Two taper roller bearings, 30 mm bore, carry a swivelling spindle. Their cups rest on both sides of a fixed rib, nominally 13 mm thick with a 42 mm bore. A locknut tightened to 40 N m on an M30 x 1.5 thread clamps the two cones against a shoulder, and your part keeps them apart on the 30 mm spindle. The cone faces that it touches reach from 30 to 38.5 mm.

It alone decides the bearings' setting, which must end between 0 and 0.02 mm of preload although rib and bearings vary from unit to unit. It turns with the spindle, in grease. The vehicle's weight passes through the upper bearing into the rib and not through this part. One per unit, 200 a year.

No fixed length can hold a 0.02 mm window when the rib and two bearings each vary. So the spacer is turned from S355 tube to 14 mm, and both faces are then ground to the length measured for that set, with most taken off the face without the chamfer. The model shows the nominal 13 mm, which is too short for the blank: a bearing of normal class may be 0.2 mm over in its overall width and 0.12 mm under in its cone, so two of them can call for 13.64 mm, before the rib's own error. At 200 a year this costs less than holding every neighbour to microns.

The bore is 30.2 mm, which slides over the spindle without steering the cones. The outside is 34 mm, so it bears only on the cone faces and stays 4 mm clear of the rib all round.

The nut clamps with about 40 / (0.2 × 0.03) = 6.7 kN. That shortens the ring by some 0.002 mm, small against the window. At the end with the 0.5 mm chamfer 139 mm² remain, at 48 MPa.

The model, in OpenSCAD:

```openscad
// Cone spacer. Between the swivel bearings' cones; ground to suit each pair and column, for 0 to 0.02 of preload.

$fn = 96;

LEAD_IN = 0.5;
SPACER_PLAY = 0.2;
COLUMN_RIB = [58.5, 71.5];
TAPER_BEARING = [30, 47, 12];
CONE_SPACER_D = 34;

eps = 0.01;

module spacer(bore, outside, length) {
    difference() {
        union() {
            cylinder(d = outside, h = length - LEAD_IN);
            translate([0, 0, length - LEAD_IN])
                cylinder(d1 = outside, d2 = outside - 2 * LEAD_IN, h = LEAD_IN);
        }
        translate([0, 0, -eps])
            cylinder(d = bore, h = length + 2 * eps);
    }
}

spacer(TAPER_BEARING[0] + SPACER_PLAY, CONE_SPACER_D, COLUMN_RIB[1] - COLUMN_RIB[0]);
```
